- Job: joins a drone's weather cover to its body so that the cover comes off for service, with nothing visible outside. The piece stays on the cover.
- Datum: the axis of an M3 screw, where it leaves the body's flat top face. The screw comes up from below, with 0.5 mm of play all round in the body, and ends 5.7 mm above the face.
- The cover is 2 mm ASA. Its inside wall stands 10.3 mm from the axis at the level of the face and leans 3 degrees inwards as it rises.
- To the right of the screw, as one faces the wall from inside the upright drone, from 5 to 90 mm along the wall, the wall is flat within 0.2 mm. Elsewhere it curves away.
- The piece is screwed to the body first, and the cover is then joined to it in place.
- Load: 2 N each, its share of a 0.4 kg cover in a hard landing.
- Outdoors, -20 to 50 °C; 6,000 a year.

The wall is flat only to one side of the screw, so the piece becomes a small boss with an arm that reaches across to a pad. I mould it in ASA, like the cover: one adhesive suits both faces, and they expand alike.

The pad is 25 mm long and 6 mm high, and starts 5 mm from the screw, where the wall is flat enough. Its face has 3 degrees of draft, which is also the wall's lean, so the glue line stays even. I leave 0.05 mm for it. The wall may stray by 0.2 mm, so the screw is only lightly tightened until the adhesive has set: its 0.5 mm of play lets the piece shift and turn to meet the wall. The stiff pad can't follow a wall that isn't flat, so the adhesive must be one that fills 0.05 + 0.2 = 0.25 mm. About 150 mm² of bond is ample for 2 N.

The boss is 9 mm across, with a 4 mm hole for a heat-set M3 insert, since the screw will be undone often. At 6 mm high it takes the insert's full length, and the screw's tip stays 0.3 mm below the top. A 3 mm web ties boss and pad together. Everything draws one way, round a single core pin.

The model, in build123d:

```python
"""Canopy block. Takes an insert from below. It is screwed to the body, which locates it, while the canopy is bonded to it. Its origin is on the body's top face."""

import math
from build123d import *

DRAFT = 1.0
M3_INSERT = 4
CANOPY_WALL, CANOPY_DRAFT = 2, 3
CANOPY_FLAT, EAVES_Z = 159, 29  # centre to a side wall at the eaves
ROOF_BLEND = 6
BLOCK_AT = (147, 52)  # canopy fixings: toward a side wall and along it
BLOCK_H = 6
BLOCK_PAD = (-30, -5)
BODY_HALF = 23


def polar(radius, angle):
    return radius * math.cos(math.radians(angle)), radius * math.sin(math.radians(angle))


def slope(angle):
    return math.tan(math.radians(angle))


def oblong(x0, x1, y0, y1):
    return [(x0, y0), (x1, y0), (x1, y1), (x0, y1)]


def strip(a, b, width):
    """The corners of a band from a to b."""
    x, y = polar(width / 2, math.degrees(math.atan2(b[1] - a[1], b[0] - a[0])) + 90)
    return [(p[0] + s * x, p[1] + s * y) for p, s in ((a, -1), (b, -1), (b, 1), (a, 1))]


def prism(outline, start, end, lean=0.0, radius=0.0, plane=Plane.XY, mode=Mode.ADD):
    """Extrudes an outline (corners, or a sketch) from start to end along the plane's normal, narrowing by lean, its draft."""
    with BuildPart(mode=Mode.PRIVATE) as tool:
        with BuildSketch() as sketch:
            if isinstance(outline, list):
                Polygon(*outline, align=None)
            else:
                add(outline)
            if radius:
                fillet(sketch.vertices(), radius)
        extrude(amount=abs(end - start))
        if lean:
            draft(tool.faces().filter_by(lambda f: abs(f.normal_at().Z) < 0.5), Plane.XY, lean)
    add(plane.offset(start) * (tool.part if end > start else tool.part.mirror(Plane.XY)), mode=mode)


def peg(d, start, end, at=((0, 0),), lean=0.0, plane=Plane.XY, mode=Mode.ADD):
    """Round bosses from start to end along the plane's normal, narrowing by lean, their draft."""
    length = abs(end - start)
    one = Solid.make_cone(d / 2, d / 2 - length * slope(lean), length) if lean else Solid.make_cylinder(d / 2, length)
    add([plane * (Pos(x, y, start) * Rot(180 * (end < start), 0, 0) * one) for x, y in at], mode=mode)


def hole(d, start, end, at=((0, 0),), lean=0.0, plane=Plane.XY):
    peg(d, start, end, at, lean, plane, Mode.SUBTRACT)


wall = CANOPY_FLAT - ROOF_BLEND + (ROOF_BLEND - CANOPY_WALL) / math.cos(math.radians(CANOPY_DRAFT)) + (EAVES_Z - BODY_HALF) * slope(CANOPY_DRAFT) - BLOCK_AT[0] - 0.05
with BuildPart() as block:
    prism(oblong(wall - 3, wall, *BLOCK_PAD), 0, BLOCK_H, CANOPY_DRAFT)
    prism(strip((0, 0), (wall - 1.5, BLOCK_PAD[1] - 5), 3), 0, BLOCK_H, DRAFT)
    peg(9, 0, BLOCK_H, lean=DRAFT)
    hole(M3_INSERT, 0, BLOCK_H)

result = block.part
```
